- Carries one pole, 40 A, from a plug-in contact to a cable clamp. Two per unit, mirrored left and right: 60,000 a year.
- Datum: the contact tip; heights are from the unit's axis. All the interfaces lie in one upright plane.
- Tip: 2 mm thick, 3.2 high, centred 12.5 below the axis, gripped over the first 15 mm.
- Slots of 2.2 x 6.2 mm guide it: at 35 to 37.5 mm, 12.5 below the axis, and from 130.5 mm on, 12.5 above it. Both slot faces may serve as stops for the plugging force, one each way.
- An insulating tube, 15 mm across, crosses on the axis at 47.5 mm.
- A brace at 70 mm, reaching 3 mm above and below the axis, has a 2.2 mm slot for the bar.
- The clamp cage is 6.6 mm wide inside. The tail's end rests in a seat between 164 and 166 mm.
- Fault peak: 9.6 kA.

Both ends lie in the same upright plane, so the bar can rise within its own flat and needs no bend. It is blanked from 2 mm copper strip, and the same blank serves left and right.

A height of 6 mm gives 12 mm² and 3.3 A/mm², and leaves 0.3 mm a side in the cage. The bar narrows to 3.2 mm only at the tip.

It climbs 25 mm at 45 degrees from 54 mm. That passes the insulating tube with 2 mm to spare and takes the bar through the brace's slot. The corners have radii of 3 mm inside and 9 mm outside, so the width holds round the turn.

Two pairs of lugs, 7.5 mm across, stand 0.3 mm from the slot faces. The front pair stops a pull and the rear pair stops a push, so plugging does not load the cable clamp, which is still open. At 165.5 mm long, the tail ends inside its seat, 0.5 mm short of the floor.

CAD program (build123d, mm):

```python
"""Outer conductor. x runs from the contact tip; z = 0 is the tip's mid-height, 12.5 below the unit's axis."""

from math import cos, radians, sin, tan
from build123d import *

WALL = 2.5
PLAY = 0.2
SLEEVE = 45.5
BAR_T = 2
TIP_W = 3.2
ROW = 12.5
TIP_L, BAR_W, LUG_W, LUG_L = 15, 6, 7.5, 5
FLOAT = 0.3
CRANK_X = 54
CARRIER_X = 35
BULKHEAD_X = 145
COLLAR_L = 4.5
LIVE_COLLAR_L = 12  # the rear slot begins this far plus WALL before BULKHEAD_X, at 130.5
CAGE_L = 10
CAGE_T = 2
GUARD_KNEE = 1.3
GUARD_LEG = 2.9
GUARD_ANGLE = 45
GUARD_L = GUARD_KNEE + GUARD_LEG * cos(radians(GUARD_ANGLE)) + CAGE_T / 2 * sin(radians(GUARD_ANGLE))
TAIL_SEAT = 2
POCKET_L = COLLAR_L + CAGE_L + GUARD_L + 2 * PLAY
TAIL_END = BULKHEAD_X + POCKET_L + TAIL_SEAT - FLOAT - PLAY


def straights(legs, t):
    """The flat length of each leg. A leg is (length between mid-line corners, turn after it, inside radius)."""
    setbacks = [(r + t / 2) * tan(radians(min(abs(turn), 90) / 2)) for _, turn, r in legs]
    return [leg[0] - before - after for leg, before, after in zip(legs, [0] + setbacks, setbacks)]


def folded(start, heading, legs, t):
    """The section of a strip that is bent along its legs."""
    with BuildSketch() as strip:
        with BuildLine():
            at, way = Vector(start), Vector(heading)
            for flat, (_, turn, r) in zip(straights(legs, t), legs):
                edge = Line(at, at + way * flat)
                if turn:
                    edge = JernArc(edge @ 1, way, r + t / 2, turn)
                at, way = edge @ 1, edge % 1
        trace(line_width=t)
    return strip.sketch


def conductor_outline(rise=0, stretch=0):
    """Corners (x, z, radius) from the tip. One pair of lugs bears on the front slot's face at 37.5, the other on the rear slot's face at 130.5."""
    front, rear = CARRIER_X + WALL + FLOAT, BULKHEAD_X - WALL - LIVE_COLLAR_L - FLOAT + stretch

    def edge(side):
        tip, bar, lug = side * TIP_W / 2, side * BAR_W / 2, side * LUG_W / 2
        knee = CRANK_X - bar * tan(radians(45 / 2))
        crank = [(knee, bar, 6 - bar), (knee + rise, rise + bar, 6 + bar)] if rise else []
        lugs = [(0, bar, 0.2), (0, lug, 0.3), (LUG_L, lug, 2), (LUG_L + 2, bar, 2)]
        return [(0, tip, 0.6), (TIP_L, tip, 2), (TIP_L + 3, bar, 2), *[(front + x, z, r) for x, z, r in lugs], *crank,
                *[(rear - x, rise + z, r) for x, z, r in lugs[::-1]], (TAIL_END + stretch, rise + bar, 0.5)]

    return edge(-1) + edge(1)[::-1]


corners = conductor_outline(rise=2 * ROW)
legs = [(TAIL_END, 0, 0)]
start = (0, 0)
heading = (1, 0)

with BuildPart() as bar:
    with BuildSketch(Plane.XZ) as outline:
        Polygon(*[(x, z) for x, z, _ in corners], align=None)
        for x, z, r in corners:
            fillet(outline.vertices().sort_by_distance((x, z))[0], r)
    extrude(amount=SLEEVE, both=True)
    with BuildSketch():
        add(folded(start, heading, legs, BAR_T))
    extrude(amount=SLEEVE, both=True, mode=Mode.INTERSECT)

result = bar.part
```
